This cover hides the wiring round a navigation lidar on top of an indoor tow vehicle, and holds two antennas and two service sockets. The datum is the centre of its footprint on the deck, x toward the tail, in mm. It fits over a channel 210 long and 145.4 wide, with M4 threads in its sides at x = ±86, 11 up. The lidar's body, 86 long and 90 wide, is centred at x = -28 and ends 132 up; the window above it must see all round, and levelling may shift the body 2 sideways. M22 sockets face the tail on the centre line, 42 and 90 up. M16 antennas stand outside, 85 up: one on the right side at x = 64, one on the front, 30 right of centre. It carries only these fittings. 200 a year are required.

Because the lidar stands on its own supports, the cover only has to be stiff enough for handling and for tightening sockets. Steel sheet of 2 mm does that, and the shop can cut and bend it without a tool of its own.

It is one blank with four walls bent down from the top, 220 × 150 mm outside. The sides lap the ends at the corners with a 0.2 mm gap, so no corner is welded. The top is 132 mm up, level with the lidar's body, and the window stands free above it. The opening is 104 × 96 mm: 3 mm to each side for levelling, and 9 mm front and back.

The walls stop 0.5 mm above the deck, so the box rests on its screws and does not rub the paint. Steel would shield the radio, which is why the antenna holes lead outside. Four side screws free the box. It is tumbled and powder-coated.

The part in FreeCAD (millimetres):

```python
"""Lidar box."""

import math

import FreeCAD as App
import Part
from FreeCAD import Vector

SIDES = (-1, 1)  # left, right
UP = Vector(0, 0, 1)
FORE = Vector(-1, 0, 0)
AFT = Vector(1, 0, 0)

PASS = {3: 3.4, 4: 4.5, 5: 5.5, 6: 6.6, 8: 9, 10: 11, 12: 13.5}
DECK_Z = 340
BUTTON_HOLE = 22.3
MAST, MAST_X, MAST_T = (220, 150, 132), 416, 2
MAST_SCREW_X, MAST_SCREW_Z = 86, 11
LIDAR_X = 388
LIDAR_OPENING = (104, 96)
ANTENNA_Z = 425
ANTENNA_X = 480
ANTENNA_Y = 30
SOCKETS_Z = (430, 382)


def block(x, y, z):
    """A box between pairs of bounds."""
    low = Vector(min(x), min(y), min(z))
    return Part.makeBox(*(abs(v[1] - v[0]) for v in (x, y, z)), low)


def about(size):
    return -size / 2, size / 2


def holes(d, depth, places, above=1):
    """Holes that go into the sheet from places, each a point and the way out."""
    return [Part.makeCylinder(d / 2, depth + 2 * above, p + out * above, out * -1) for p, out in places]


def rounded(w, h, r, x, z0, z1):
    """An upright block with rounded corners, centred on (x, 0)."""
    shape = block((x - w / 2, x + w / 2), about(h), (z0, z1))
    upright = [e for e in shape.Edges if e.BoundBox.ZLength > (z1 - z0) / 2]
    return shape.makeFillet(r, upright)


def bend(centre, out, along, t):
    """A square bend from the top down to the side that faces out, with an inside radius of t."""
    def at(r, angle):
        a = math.radians(angle)
        return centre + out * (r * math.cos(a)) + UP * (r * math.sin(a))

    edges = [
        Part.Arc(at(2 * t, 0), at(2 * t, 45), at(2 * t, 90)),
        Part.LineSegment(at(2 * t, 90), at(t, 90)),
        Part.Arc(at(t, 90), at(t, 45), at(t, 0)),
        Part.LineSegment(at(t, 0), at(2 * t, 0)),
    ]
    return Part.Face(Part.Wire([e.toShape() for e in edges])).extrude(along)


def hood(x, y, z, t, gap=0.2):
    """A top with its sides and ends bent down; the sides lap the ends at the corners."""
    r, relief = 2 * t, t / 2
    x0, x1 = x[0] + r, x[1] - r
    top = block((x0, x1), about(2 * (y - r)), (z[1] - t, z[1]))
    parts = []
    for s in SIDES:
        parts.append(block(x, (s * (y - t), s * y), (z[0], z[1] - r)))
        start = Vector(x0 + relief, s * (y - r), z[1] - r)
        parts.append(bend(start, Vector(0, s, 0), Vector(x1 - x0 - 2 * relief, 0, 0), t))
    for e in SIDES:
        face = x[e > 0]
        parts.append(block((face - e * t, face), about(2 * (y - t - gap)), (z[0], z[1] - r)))
        start = Vector(face - e * r, -(y - r - relief), z[1] - r)
        parts.append(bend(start, Vector(e, 0, 0), Vector(0, 2 * (y - r - relief), 0), t))
    return top.multiFuse(parts).removeSplitter()


def mast_screws(y):
    return [(Vector(k * MAST_SCREW_X, s * y, MAST_SCREW_Z), Vector(0, s, 0)) for s in SIDES for k in SIDES]


SOCKETS = [(Vector(MAST[0] / 2, 0, z - DECK_Z), AFT) for z in SOCKETS_Z]
ANTENNAS = [
    (Vector(ANTENNA_X - MAST_X, MAST[1] / 2, ANTENNA_Z - DECK_Z), Vector(0, 1, 0)),
    (Vector(-MAST[0] / 2, ANTENNA_Y, ANTENNA_Z - DECK_Z), FORE),
]

l, w, h = MAST
box = hood(about(l), w / 2, (0.5, h), MAST_T)
cuts = [rounded(*LIDAR_OPENING, 3, LIDAR_X - MAST_X, h - 5 * MAST_T, h + 5 * MAST_T)]
cuts += holes(PASS[4], MAST_T, mast_screws(w / 2))
cuts += holes(BUTTON_HOLE, MAST_T, SOCKETS)
cuts += holes(16.3, MAST_T, ANTENNAS)
for c in cuts:
    box = box.cut(c)

result = box.removeSplitter()
Part.show(result)
```
